- Needed: 200 a year, one for each spraying drone.
- Job: carry the satellite antenna, which also holds the compass, upright on an arm of the frame.
- Arm: octagonal tube, 35 mm across flats, with flats at top, bottom and sides. 85 mm of its length is free, between two fittings wider than the tube; the outer one is glued on only after the clamp has been slid over the tube's end. It must not be drilled, as leads run inside.
- Antenna: 40 g, on an M8 stud 8 mm long with a 16 mm shoulder. The shoulder should sit at least 25 mm above the tube's axis.
- Loads: the antenna's weight, rotor vibration and the odd knock. It must not turn, or the compass heading is lost.
- Outdoors, in pesticide mist; magnetic material is not allowed.

An octagonal bore keeps the antenna upright: the clamp can't turn on the tube, however loose the screw gets. It does not guard the compass heading, which is lost if the antenna turns on its own stud. Only the tightened thread and shoulder prevent that, so the stud is set in thread-locking compound, kept off the plastic housing. The thread stops at a chance angle, so the compass's angle to the nose is set in the flight controller afterwards. Aluminium is non-magnetic, and at 200 a year milling needs no tooling of its own.

The ring is 3 mm thick across the flats and 24 mm long. A 16 mm wide post rises to 28 mm above the axis, as wide as the antenna's shoulder. Its M8 hole opens into the bore, which gives 10.5 mm of thread for the 8 mm stud.

Below, the ring ends in two 7 mm ears with a 2 mm slit between them. One M4 screw crosses them 26 mm under the axis, clear in one ear and threaded in the other, so no nut is needed. Radii of 5.5 mm lead post and ears into the ring.

The part in build123d (millimetres):

```python
"""Antenna clamp."""

from build123d import *

CLEAR = {3: 3.4, 4: 4.5, 5: 5.5}  # ISO 273, medium
ROOT_AF = 35
ROOT_R = 3.5
MAST_L = 24
MAST_W = 16
MAST_TOP = 28
MAST_EAR = -31
MAST_SLIT = 2
DOWN = (Align.CENTER, Align.CENTER, Align.MAX)
Y = Vector(0, 1, 0)
CUT = Mode.SUBTRACT


def facing(at, normal):
    """A place whose z axis is the normal."""
    return Plane(at, z_dir=normal).location


def drilled(spots, d, depth):
    with Locations(*spots):
        Cylinder(d / 2, depth, align=DOWN, mode=CUT)


def octagon(across, corner):
    with BuildSketch() as shape:
        RegularPolygon(across / 2, 8, major_radius=False, rotation=22.5)
        fillet(shape.vertices(), corner)
    return shape.sketch


def mast_section():
    with BuildSketch() as section:
        add(octagon(ROOT_AF + 6, 6))
        with Locations((0, (MAST_TOP + MAST_EAR) / 2)):
            RectangleRounded(MAST_W, MAST_TOP - MAST_EAR, 2)
        fillet([v for v in section.vertices() if abs(abs(v.X) - MAST_W / 2) < 0.01 and abs(v.Y) < ROOT_AF / 2 + 3], 5.5)
        add(octagon(ROOT_AF, ROOT_R), mode=CUT)
    return section.sketch


with BuildPart() as clamp:
    extrude(Plane.YZ * mast_section(), MAST_L / 2, both=True)
    Box(MAST_L, MAST_SLIT, -MAST_EAR, align=DOWN, mode=CUT)
    drilled([Pos(0, 0, MAST_TOP)], 8, 12)
    drilled([facing((0, MAST_W / 2, MAST_EAR + 5), Y)], 4, MAST_W)
    drilled([facing((0, MAST_W / 2, MAST_EAR + 5), Y)], CLEAR[4], MAST_W / 2)

result = clamp.part
```
